A pair of batteries is held down by a bar across their tops, which also carries a sheet cover. Datum: the bar's fixing to the frame (x = 0), x toward the vehicle's front, z up from the bar's underside.

- At x = 0 it rests on a crosspiece 40 wide and is held by an M8 bolt from below, its nut on top of the bar.
- At x 419 an 8 mm tie rod pulls it down.
- Foam pad underneath: 340 × 76, centred at x 213.
- Cover: its folded well, 220 wide, lies on the bar from x 40 to 394.
- Load: 1.4 kN upward through the pad on a bump.
- The vehicle's platform is at z 60. Outdoors.
- 150 a year.

Height is short under the cover, so the bar is a flat one: 6 mm S235, laser-cut, 80 wide to back the whole pad.

The pad's load lies over the middle of a 419 mm span and bends the bar by about 88 N m. On 480 mm³ that is some 183 MPa, under the yield of 235. A bar this thin would still sag by several millimetres. The cover is therefore welded to it, and its folds add the missing stiffness.

The bar is 453 long and shows past both ends of the cover. Bolt and tie rod can thus be reached with the cover in place. Both holes are 9 mm. The corners are rounded at 24 mm, as people lift the bar and its cover off by hand.

The part in CadQuery (millimetres):

```python
"""Cover bar. Lies under the front cover, whose folds stiffen it.

Here x starts at the bar's front end, 14 past the tie rod, and runs to the rear: the tie rod is at x 14, the bolt at x 433.
"""

import cadquery as cq

POST_TUBE = (40, 40, 3)
POST_DX = 300
ROD_DX = 719
BAR_TUBE, BAR_END = (80, 20, 2), 14  # the last: past the tie rod
COVER_BAR_T = 6
CLAMP_HOLE = 9
BAR_L, BAR_HOLES = ROD_DX + BAR_END - POST_DX + POST_TUBE[0] / 2, (BAR_END, ROD_DX + BAR_END - POST_DX)

result = (
    cq.Workplane("XY")
    .box(BAR_L, BAR_TUBE[0], COVER_BAR_T, centered=(False, True, False))
    .edges("|Z")
    .fillet(24)
    .cut(
        cq.Workplane("XY")
        .pushPoints([(x, 0) for x in BAR_HOLES])
        .circle(CLAMP_HOLE / 2)
        .extrude(COVER_BAR_T)
    )
)
```
